The mast's sheet cover has two slots that are open at the foot, so that it can be lifted off. That leaves the tongue between them loose at its lower end, and two holes just above the deck. Please design one piece on the deck that holds the tongue and closes the holes.

Measure from the deck's top, the mast's middle and the cover's front face. The sheet is 1.9 mm thick and ends 3 mm above the deck. The slots are 11.6 mm wide, centred 57 mm to each side; brushes close them from 23 mm up. Behind the tongue a stiffening strip starts at 24 mm. From 27 to 52 mm up, the mast's low block stands 0.14 mm behind that strip. The deck bends upward from 12 mm behind the cover's face. The cover comes down vertically over the last 22 mm, and the fitter cannot see its edge. People may lean on the tongue. 40 a year.

A groove takes the sheet's lower edge. It is 2.5 mm wide, 0.3 more than the sheet on each side, and its floor lies 0.5 below the edge, so the cover never stands on it.

The wall behind the sheet is 5 mm thick and 22 mm high, because it backs the keys, and the tongue's foot against a kick. When someone leans on the tongue, the low block takes the push: the strip meets it after 0.14 mm, and the sheet has 0.3 to go to the wall. The wall stops 2 mm under the stiffening strip. The lip in front is 1.5 mm thick and 7 high. It guides, and it holds the sheet's edge, which tips forward when someone leans on the tongue above the block. The edge bears 0.5 mm above the groove's floor, so even 600 N is only 4 MPa of shear and 8 of bending over the tongue's 102 mm. Wall and lip both have sloped tops that lead the sheet in unseen.

Two keys, 10.8 mm wide, stand in the groove and fill the slots up to 22 mm, flush with the cover's face. The sill is 142 mm long, so it holds the sheet on both sides of each slot. It is sintered from PA12 in one piece, painted, and bonded to the deck.

The model, in OpenSCAD:

```openscad
// Cover sill.
//
// The mast cover drops into its groove, and its two keys close the slots.
//
// z = 0 is the floor, 483 below the deck's top. x = 0 is the mast's middle, and the cover's
// front face is at y = -160, looking toward -y.

$fn = 96;

MAST_FRONT = -160;
SLOT_X = 57;  // the two slots in the mast's face

DECK_Z = 483;
COVER_T = 1.9;
COVER_Z = 486;
SLOT_W = 11.6;
SLOT_Z = [505, 1700];

front = MAST_FRONT - 0.3;
back = MAST_FRONT + COVER_T + 0.3;
half = SLOT_X + 14;

module sill() {
    translate([-half, 0, 0])
        rotate([90, 0, 90])
            linear_extrude(2 * half)
                polygon([
                    [front - 1.5, DECK_Z],
                    [back + 5, DECK_Z],
                    [back + 5, SLOT_Z[0]],
                    [back + 1, SLOT_Z[0]],
                    [back, SLOT_Z[0] - 3],
                    [back, COVER_Z - 0.5],
                    [front, COVER_Z - 0.5],
                    [front, COVER_Z + 3],
                    [front - 1.5, COVER_Z + 4]
                ]);
}

module key(radius = 2) {
    width = SLOT_W - 2 * 0.4;
    translate([0, back + 2, 0])
        rotate([90, 0, 0])
            linear_extrude(back + 2 - MAST_FRONT)
                offset(r = radius)
                    offset(delta = -radius)
                        translate([-width / 2, DECK_Z + 1])
                            square([width, SLOT_Z[0] - DECK_Z - 1]);
}

union() {
    sill();
    for (x = [-SLOT_X, SLOT_X])
        translate([x, 0, 0])
            key();
}
```
